Background: a two-wheel-drive toy car of about 95 g tends to rear up when its motors pull hard. It needs weight low in the nose. Sizes are ahead of the rear axle, above the floor and either side of centre.

Requirements:
- At least 10 g, centred at least 28 mm ahead and below 9 mm high.
- It lies on the body's inner floor, flat at height 4.5 and curving up toward nose and sides.
- The nose roller's housing takes the middle, 4.35 mm either side, from 38.1 ahead forward. Screw pillars stand on both sides of it from 42.1 ahead.
- A pouch cell 20 mm wide and 31.5 mm long is taped on top. The tape's underside slopes down toward the rear at 14 degrees, from height 10.9 at 37.8 ahead.
- Two bosses with holes for 1.7 mm screws stand at 35.8 ahead, 13.3 either side, tops at height 8.6.
- Cell leads pass 12 mm out, behind the bosses.
- It must stay put in 850 mm falls and be safe in a pet toy.
- 200,000 a year.

The space under the cell is a wedge, so the weight is one too, tallest at the front where it does most good. It holds about 1.87 cm³. In zinc at 6.7 g/cm³ that is 12.5 g; a plastic part there would weigh about 2 g. Lead would be heavier but has no place in a pet's toy. Die casting gives the slope, the curved underside and the fixing ears in one shot.

Two prongs run forward on either side of the roller's housing, to 41.8 mm ahead, and bring the centre to about 31 mm. The underside follows the body's floor with 0.15 mm to spare.

The ears are 1.2 mm thick and reach the two bosses, with 1.9 mm holes for the screws. They sit below the slope, so the cell lies on a clear face. The body is 21.8 mm wide and narrows at the rear. Its sides have 2 degrees of draft to leave the die. They are widest at height 9.8, the ears' top, and narrow both upward and downward from there; toward the rear, where the slope lies lower than that, they are widest at its edge. Sides that widened upward all the way would overhang by up to 0.04 mm above the ears and lock in the die.

The part in FreeCAD (millimetres):

```python
"""Ballast. The origin is on the floor that the car stands on, under the rear axle; -y is ahead. Screwed down by two ears, either side of the roller's housing. Low and forward, it keeps the nose down and rolls the car back onto its wheels."""

import math
import FreeCAD as App
import Part
from FreeCAD import Vector

BODY_R = 22
BODY_Z = 23  # height of the capsule's middle
NOSE_Y, REAR_Y = -33.5, -3.5  # centres of its two ends
SIDE_X = 20.5
SIDE_R = 13  # radius of the flat sides
CROWN_R = (SIDE_X**2 + (BODY_R - SIDE_R) ** 2) / (2 * (BODY_R - SIDE_R))  # arc from side to side
BELLY_Z = 2.5  # flat underside
WALL = 2
PEG_AT = (13.3, -35.8)
CLEAR = 1.9
SEAT = 1.2
BALLAST_X, BALLAST_FRONT, BALLAST_REAR, BALLAST_TAPER, BALLAST_DRAFT = 10.9, -41.8, -17, (2.4, 5), 2
SLOPE_Y, SLOPE_Z, SLOPE_ANGLE = -37.8, 10.9, 14
EAR_Z, EAR_D = 8.6, 4
SLOT_W = 3.9
FORK_WALL = 1.1


def narrowing(z):
    """How far the draft moves a wall inward between the ears' top and z."""
    return abs(EAR_Z + SEAT - z) * math.tan(math.radians(BALLAST_DRAFT))


def rounded(points, radius, inset, z):
    """Counterclockwise polygon at z with rounded corners, then moved inward by the inset."""
    corners = [Vector(x, y, z) for x, y in points]
    arcs = []
    for i, corner in enumerate(corners):
        before = corner - corners[i - 1]
        after = corners[(i + 1) % len(corners)] - corner
        n1 = Vector(before.y, -before.x, 0).normalize()
        n2 = Vector(after.y, -after.x, 0).normalize()
        r = radius if before.cross(after).z > 0 else -radius  # negative in an inner corner
        centre = corner - (n1 + n2) * (r / (1 + n1.dot(n2)))
        middle = (n1 + n2).normalize()
        arcs.append([centre + n * (r - inset) for n in (n1, middle, n2)])
    edges = []
    for i, arc in enumerate(arcs):
        edges.append(Part.Arc(*arc).toShape())
        edges.append(Part.LineSegment(arc[2], arcs[(i + 1) % len(arcs)][0]).toShape())
    return Part.Wire(edges)


def crown(x, inset=0):
    """Radius of the body's ends at x, inset under the skin."""
    return math.sqrt((CROWN_R - inset) ** 2 - x * x) - CROWN_R + BODY_R


def capsule(inset=0):
    """Lower part of the body, from the nose to the centre of the rear end."""
    half = SIDE_X - inset / 2
    left = Vector(-half, NOSE_Y, BODY_Z - crown(half, inset))
    right = Vector(half, NOSE_Y, BODY_Z - crown(half, inset))
    bottom = Vector(0, NOSE_Y, BODY_Z - crown(0, inset))
    arc = Part.Arc(right, bottom, left).toShape()
    sides = Part.makePolygon([left, Vector(-half, NOSE_Y, BODY_Z), Vector(half, NOSE_Y, BODY_Z), right])
    profile = Part.Face(Part.Wire([arc] + sides.Edges))
    nose = profile.revolve(Vector(0, NOSE_Y, BODY_Z), Vector(-1, 0, 0), 90)
    middle = profile.extrude(Vector(0, REAR_Y - NOSE_Y, 0))
    return nose.fuse(middle).removeSplitter()


def ear_outline(z):
    """Outline of the ear on the +x side, starting inside the ballast."""
    x, y = PEG_AT
    r = EAR_D / 2 - narrowing(z)
    start = BALLAST_X - 2
    arc = Part.Arc(Vector(x, y - r, z), Vector(x + r, y, z), Vector(x, y + r, z)).toShape()
    sides = Part.makePolygon([Vector(x, y + r, z), Vector(start, y + r, z), Vector(start, y - r, z), Vector(x, y - r, z)])
    return Part.Wire([arc] + sides.Edges)


PEGS = [PEG_AT, (-PEG_AT[0], PEG_AT[1])]
SLOPE = App.Placement(Vector(0, SLOPE_Y, SLOPE_Z), App.Rotation(Vector(1, 0, 0), -SLOPE_ANGLE))

notch = SLOT_W / 2 + FORK_WALL + SEAT + 0.4
half = [(notch, SLOPE_Y), (notch, BALLAST_FRONT), (BALLAST_X, BALLAST_FRONT), (BALLAST_X, BALLAST_REAR - BALLAST_TAPER[1]), (BALLAST_X - BALLAST_TAPER[0], BALLAST_REAR)]
outline = half + [(-x, y) for x, y in reversed(half)]

inset = WALL + 0.15
halves = []
for end in (BELLY_Z + inset, SLOPE_Z):  # widest at the ears' top, so that both halves of the die come free
    wires = [rounded(outline, 1, narrowing(z), z) for z in (EAR_Z + SEAT, end)]
    halves.append(Part.makeLoft(wires, True, True))
ballast = halves[0].fuse(halves[1]).removeSplitter()

above = Part.makeBox(60, 80, 30, Vector(-30, -40, 0))
ballast = ballast.cut(above.transformed(SLOPE.toMatrix()))
ballast = ballast.common(capsule(inset))

ear = Part.makeLoft([ear_outline(EAR_Z), ear_outline(EAR_Z + SEAT)], True, True)
ballast = ballast.fuse([ear, ear.mirror(Vector(0, 0, 0), Vector(1, 0, 0))]).removeSplitter()
for x, y in PEGS:
    ballast = ballast.cut(Part.makeCone(CLEAR / 2 + narrowing(EAR_Z), CLEAR / 2, SEAT, Vector(x, y, EAR_Z)))

result = ballast.removeSplitter()
Part.show(result)
```
